- Rear half of a quadcopter's camera housing; it carries the camera under the belly and comes off without tools.
- Datum: centre of the lens head's tilt axis (along x); y rearward, z up. The front half meets it at y = 0.
- Belly plate: z = 13.0 to 14.45. Two slots at x = ±8, 1.8 mm wide, open to 4.4 mm at the rear; 12 mm of slide. A barb drops to z = 11.95 at y = 16.1. The battery lies above z = 16.4.
- Lens head: 16.6 mm wide, 7.2 mm radius, on 6 mm trunnions.
- Video board: 39 x 21.2 x 0.8 mm, underside z = 9, rear edge y = 14.9, gives off 1.2 W.
- Servo: x = 21.3 to 35.8, y = -4 to 12, z = ±4, with a 6.3 mm collar toward the head.
- Leads, all at the seam: the lens module's flex, 6 x 0.15 mm, rises from the head to the video board at x = 0; the servo's three 0.5 mm wires run from its box into the yoke at z = 6.8; the camera's lead leaves at x = -16.25, z = -7.5, in a rubber grommet for a 2.4 mm hole in a 1 mm wall.
- Two 1.4 x 5 mm screws from the front, x = ±14.8, z = 6, heads at y = -1.
- 100,000 a year.

Everything inside should lie down into an open half, with nothing threaded through. So the trunnions' bearings, the servo's collar and the openings for leads and flex are half-round or half-open notches on the seam. I mould the part in ABS with 1 mm walls, drawn along y.

The housing is a yoke 42 mm wide with a 17.4 mm slot for the head, and a side box for the servo. Its back is at y = 16, where the barb drops behind it.

Two T rails, 9 mm long, hang it from the belly. They draw with the mould because they run along y. Their heads, about 3.8 mm wide, pass the wide ends of the slots and end below the battery.

Pairs of ribs grip the video board and the servo, each biting 0.04 mm, so neither needs a screw. Two 3.2 mm bosses take the housing's screws. Five slots in the back, 5.5 by 1.3 mm, let the board's heat out.

The part in FreeCAD (millimetres):

```python
"""Camera back."""

import math

import FreeCAD as App
import Part
from FreeCAD import Vector

BIG, SMALL = 1.7, 1.4  # tapping screws
PILOT = {BIG: 1.3, SMALL: 1.1}
BOSS = {BIG: 3.6, SMALL: 3.2}
CRUSH = 0.04
THIN_BOARD_T = 0.8
CASE_WALL = 1
CASE_HALF, CASE_TOP, CASE_SHOULDER, CASE_FOOT_X, CASE_LOW, CASE_BACK = 21, 12.9, -2.5, 11.5, -12.5, 16
SLOT_HALF, SLOT_TOP = 8.7, 7.6
BOX_X, BOX_LOW, BOX_BACK = 39, -5.4, 13.4
CASE_SCREW_X, CASE_SCREW_Z = 14.8, 6
TRUNNION_D = 6
SERVO_X = 21.3
SERVO_H = 14.5
SERVO_T = 8
WIFI_Z = 9
FLEX_W = 6
RAIL_X = 8
RAIL_L = 9
RAIL_STEM = 1.6
RAIL_HEAD = 4
RAIL_NECK = 1.6
LEAD_HOLE = 2.4
CASE_VENTS = [(-8, 10.8), (0, 10.8), (8, 10.8), (14.5, 0), (14.5, -2.6)]


def peg(tip, root, d, draft=0.6):
    """A round boss or core pin, d across at its tip, that widens toward its root."""
    way = Vector(root) - Vector(tip)
    if not draft:
        return Part.makeCylinder(d / 2, way.Length, Vector(tip), way)
    return Part.makeCone(d / 2, d / 2 + way.Length * math.tan(math.radians(draft)), way.Length, Vector(tip), way)


def fin(xs, ys, zs, axis="z", draft=0.6):
    """A rib or block of these spans at its tip. Along the axis the span runs from the tip to the root, toward which it widens."""
    spans, k = [xs, ys, zs], "xyz".index(axis)
    tip, root = spans.pop(k)
    wires = []
    for level, grow in ((tip, 0), (root, abs(root - tip) * math.tan(math.radians(draft)))):
        (a0, a1), (b0, b1) = ((min(s) - grow, max(s) + grow) for s in spans)
        corners = ((a0, b0), (a1, b0), (a1, b1), (a0, b1), (a0, b0))
        wires.append(Part.makePolygon([Vector(*p[:k], level, *p[k:]) for p in corners]))
    return Part.makeLoft(wires, True, True)


def both(half):
    return -half, half


def outline_wire(points, inset, y):
    """A counterclockwise outline in x and z, inset with sharp corners, at this y."""
    corners = [Vector(x, y, z) for x, z in points]
    moved = []
    for i, corner in enumerate(corners):
        a = (corner - corners[i - 1]).normalize()
        b = (corners[(i + 1) % len(corners)] - corner).normalize()
        moved.append(corner + (b - a) * (inset / (a.x * b.z - a.z * b.x)))
    return Part.makePolygon(moved + moved[:1])


def along_y(points, corner, inset, depth):
    """An outline in x and z, inset and drawn from y = 0 to the depth with draft."""
    shrink = depth * math.tan(math.radians(0.6))
    prism = Part.makeLoft([outline_wire(points, inset, 0), outline_wire(points, inset + shrink, depth)], True, True)
    if corner:
        prism = prism.makeFillet(corner, [e for e in prism.Edges if e.BoundBox.YLength > depth / 2])
    return prism


CASE_OUTLINE = [(CASE_HALF, CASE_TOP), (-CASE_HALF, CASE_TOP), (-CASE_HALF, CASE_SHOULDER), (-CASE_FOOT_X, CASE_LOW), (-SLOT_HALF, CASE_LOW), (-SLOT_HALF, SLOT_TOP),
                (SLOT_HALF, SLOT_TOP), (SLOT_HALF, CASE_LOW), (CASE_FOOT_X, CASE_LOW), (CASE_HALF, CASE_SHOULDER)]
BOX_OUTLINE = [(BOX_X, CASE_TOP - 0.4), (CASE_HALF - CASE_WALL + 0.1, CASE_TOP - 0.4), (CASE_HALF - CASE_WALL + 0.1, BOX_LOW), (BOX_X, BOX_LOW)]


def case_rooms(inset=CASE_WALL):
    """Inside the rear half: the yoke and the servo's box."""
    return [along_y(CASE_OUTLINE, 0, inset, CASE_BACK - inset), along_y(BOX_OUTLINE, 0, inset, BOX_BACK - inset)]


def camera_lead_exit():
    """On the seam, in the middle of the left lower corner: the point and the direction out."""
    a, b = (Vector(x, 0, z) for x, z in CASE_OUTLINE[2:4])
    return (a + b) * 0.5, Vector(0, 1, 0).cross(b - a).normalize()


def case_notches():
    """Half in each half, so that nothing is threaded: the bearings of the trunnions, the servo's collar and lead, the lens module's flex, and the grommet."""
    middle, out = camera_lead_exit()
    return [peg((-SLOT_HALF - 2, 0, 0), (SLOT_HALF + 2, 0, 0), TRUNNION_D + 0.25, draft=0), peg((CASE_HALF - 2, 0, 0), (CASE_HALF + 1, 0, 0), 6.55, draft=0),
            peg((CASE_HALF - 2, 0, 6.8), (CASE_HALF + 1, 0, 6.8), 2.4, draft=0), fin(both(FLEX_W / 2 + 0.5), (-1.2, 0.6), (SLOT_TOP - 0.2, WIFI_Z), draft=0),
            peg(middle - out * (CASE_WALL + 0.5), middle + out, LEAD_HOLE, draft=0)]


def card_slot(x, low, high, rib_low, rib_high, start, end):
    """Two ribs along y whose straight crests bite into a part between the heights low and high, with a lead-in."""
    block = fin((x - 0.45, x + 0.45), (start - 0.1, end + 0.1), (rib_low - 1, rib_high + 1), "y", 0.55)
    ribs = []
    for edge, root, s in ((low + CRUSH, rib_low, -1), (high - CRUSH, rib_high, 1)):
        points = [(start, root), (start, edge + s * 0.3), (start + 1, edge), (end, edge), (end, root), (start, root)]
        profile = Part.Face(Part.makePolygon([Vector(x - 1, y, z) for y, z in points]))
        ribs.append(profile.extrude(Vector(2, 0, 0)).common(block))
    return ribs


def vent(x, z, length, width, depth):
    """A slot along x, cut from the back to this depth."""
    r = width / 2
    h = length / 2 - r

    def at(dx, dz):
        return Vector(x + dx, CASE_BACK, z + dz)

    outline = Part.Wire([
        Part.LineSegment(at(-h, -r), at(h, -r)).toShape(),
        Part.Arc(at(h, -r), at(h + r, 0), at(h, r)).toShape(),
        Part.LineSegment(at(h, r), at(-h, r)).toShape(),
        Part.Arc(at(-h, r), at(-h - r, 0), at(-h, -r)).toShape(),
    ])
    return Part.Face(outline).extrude(Vector(0, -depth, 0))


def make_camera_back():
    head = CASE_TOP + RAIL_NECK
    case = along_y(CASE_OUTLINE, 0.6, 0, CASE_BACK).fuse(along_y(BOX_OUTLINE, 1, 0, BOX_BACK))
    case = case.cut(case_rooms())
    for x in both(RAIL_X):  # two T rails slide into the keel
        case = case.fuse([fin((x - RAIL_STEM / 2 + 0.08, x + RAIL_STEM / 2 - 0.08), (RAIL_L, 0), (CASE_TOP - 0.5, head + 0.5), "y", 0.55),
                          fin((x - RAIL_HEAD / 2 + 0.08, x + RAIL_HEAD / 2 - 0.08), (RAIL_L, 0), (head + 0.08, head + 1.05), "y", 0.55)])
    for x in both(CASE_SCREW_X):
        case = case.fuse(peg((x, 0, CASE_SCREW_Z), (x, CASE_BACK - 0.5, CASE_SCREW_Z), BOSS[SMALL]))
        case = case.cut(peg((x, 9, CASE_SCREW_Z), (x, -1, CASE_SCREW_Z), PILOT[SMALL] - 0.15, draft=0.5))
        case = case.fuse(card_slot(x, WIFI_Z, WIFI_Z + THIN_BOARD_T, CASE_SCREW_Z + 1.2, CASE_TOP - 0.8, 1, CASE_BACK - 0.5))  # grips the WiFi board
    for x in (SERVO_X + 3, SERVO_X + SERVO_H - 3):  # they grip the servo
        case = case.fuse(card_slot(x, -SERVO_T / 2, SERVO_T / 2, BOX_LOW + 0.5, CASE_TOP - 1, 3, BOX_BACK - 0.5))
    case = case.fuse([fin((SERVO_X + SERVO_H + 0.25, BOX_X - 0.6), (0.5, BOX_BACK - 0.5), (z - 0.5, z + 0.5), "y") for z in both(2)])
    case = case.cut(case_notches())
    case = case.cut([vent(x, z, 5.5, 1.3, CASE_WALL + 0.1) for x, z in CASE_VENTS])  # air for the WiFi board
    return case.removeSplitter()


result = make_camera_back()
Part.show(result)
```
